The rotor of this servo motor carries eight rows of magnets on a core of two packs, each 56 mm long. To calm cogging, the magnets of one pack must sit 7.5° round from those of the other. I want one sheet for both packs, on a shaft with one straight keyway.

From the axis: the shaft's seat is 35.06 across, with a keyway 6 wide whose floor lies 16 from the axis. The magnets have flat backs, are 21 wide and 4.5 thick in the middle, and their crowns must lie on a 68 mm circle. They are bonded and then banded.

The core passes on 42 N m at peak and turns at up to 3,000 rpm. 1,344,000 sheets a year.

One sheet can serve both packs if its tongue does not lie on a pole's middle. I set it 3.75° off: one pack goes on as stacked, the other turned over, and their magnets end up 7.5° apart on the same keyway.

The outline has eight flats, 29.5 from the axis, so that a 4.5 mm magnet reaches the 68 mm circle. Nibs 0.8 high stand between the flats. They leave 0.1 beside each magnet and place it while the adhesive sets.

The bore is 35, which is 0.06 tight on the shaft. The tongue is 5.9 wide and stays 0.2 off the keyway's floor, so it sets the angle without disturbing the press fit.

Eight 7 mm holes at radius 24 take out weight. The sheet is M400-50A, 0.5 thick, cut in a progressive die that also stacks and bonds the packs.

The part in OpenSCAD (millimetres):

```openscad
// Rotor lamination. Eight flats for the magnets, between nibs that place them.
// The tongue lies half the skew off a pole, so that a pack turned over is skewed against the other.

$fn = 96;

LAM_T = 0.5;
POLES = 8;
SKEW = 7.5;
CORE_FLAT = 29.5;
CORE_BORE = 35;
CORE_HOLE_D = 7;
CORE_HOLE_R = 24;
NIB_H = 0.8;
NIB_PLAY = 0.1;
NIB_ROUND = 0.3;
TONGUE_W = 5.9;
TONGUE_R = 16.2;
TONGUE_ROUND = 0.5;
MAGNET_W = 21;

NIB = MAGNET_W / 2 + NIB_PLAY;

// A point turned about the axis.
function turn(p, angle) = [
    p[0] * cos(angle) - p[1] * sin(angle),
    p[0] * sin(angle) + p[1] * cos(angle)
];

// One flat, from nib to nib.
POLE = [
    [CORE_FLAT + NIB_H, -NIB - 0.3],
    [CORE_FLAT, -NIB],
    [CORE_FLAT, NIB],
    [CORE_FLAT + NIB_H, NIB + 0.3]
];

// The nibs' tips are rounded, the corners at the flats stay sharp.
module core_outline() {
    offset(r = NIB_ROUND) offset(delta = -NIB_ROUND)
        polygon([for (k = [0 : POLES - 1]) for (p = POLE) turn(p, 360 * k / POLES - SKEW / 2)]);
}

module core_holes() {
    for (k = [0 : POLES - 1])
        rotate(360 * k / POLES - SKEW / 2)
            translate([CORE_HOLE_R, 0])
                circle(d = CORE_HOLE_D);
}

module core_bore() {
    difference() {
        circle(d = CORE_BORE);
        translate([TONGUE_R, -TONGUE_W / 2])
            offset(r = TONGUE_ROUND) offset(delta = -TONGUE_ROUND)
                square(TONGUE_W);
    }
}

module lamination() {
    linear_extrude(height = LAM_T)
        difference() {
            core_outline();
            core_bore();
            core_holes();
        }
}

lamination();
```
